This part closes the idle end of a conveyor roller and holds its bearing. No torque passes through it, but it must turn with the tube without creeping.

Taking the side rail's inner face as zero, the ball bearing (15 x 35 x 11 mm, outer ring turning) lies at 6 to 17 mm. A fixed dust flange of 34 mm diameter lies at 3 to 5 mm and should be closely surrounded. The tube is steel with a 235 MPa yield. It ends at 6 mm, is 60 mm outside, and is bored to 57 mm for a depth of 18 mm, which leaves a 1.5 mm wall. The axle behind the bearing is 20 mm thick.

The roller may carry 294 N. It runs at 93 rpm in cardboard dust. Quantity: 1,800 a year.

With no torque to carry, a press fit is enough and welding heat stays away from the bearing. The piece is only turned, so I choose free-cutting steel, 11SMnPb30.

It is 18 mm long. A 3 mm flange, 60 mm in diameter, stops against the tube's end and stays 3 mm clear of the rail. The other 15 mm go into the tube at 57.06 mm diameter, 0.06 mm tight. If the thin wall takes all the stretch, it sees 0.06/57 x 210,000 = 221 MPa, just below yield, so the fit can't be tighter. A 1.5 mm lead-in starts it straight.

The bearing seat is 34.98 mm, tight for a turning outer ring, and 14 mm deep. Its outer 3 mm surround the dust flange. Seat and outside are cut in one chucking, so the roller runs true.

The part in CadQuery (millimetres):

```python
"""Bearing housing. z = 0 is the flange's outer face, 3 mm from the rail's inner face; z runs into the tube."""

import cadquery as cq

ROLLER_D = 60
ROLLER_SEAT = 57
HOUSING_TIGHT = 0.06
BEARING_D = 35
BEARING_W = 11
BEARING_SEAT = BEARING_D - 0.02
RECESS = 3
HEAD_BORE = 25
CHAMFER = 0.5
HOUSING_LEN, HOUSING_FLANGE, LEAD_IN = 18, 3, 1.5
SEAT_DEPTH = RECESS + BEARING_W


def turned(profile):
    """A (radius, z) profile revolved about z."""
    return cq.Workplane("XZ").polyline(profile).close().revolve(360, (0, 0, 0), (0, 1, 0))


BEARING_POCKET = [(HEAD_BORE / 2, SEAT_DEPTH), (BEARING_SEAT / 2, SEAT_DEPTH), (BEARING_SEAT / 2, CHAMFER), (BEARING_SEAT / 2 + CHAMFER, 0)]
HOUSING_D = ROLLER_SEAT + HOUSING_TIGHT

rim, seat = ROLLER_D / 2, HOUSING_D / 2

result = turned([*BEARING_POCKET, (rim - CHAMFER, 0), (rim, CHAMFER), (rim, HOUSING_FLANGE), (seat, HOUSING_FLANGE),
               (seat, HOUSING_LEN - LEAD_IN), (seat - CHAMFER, HOUSING_LEN), (HEAD_BORE / 2, HOUSING_LEN)])
```
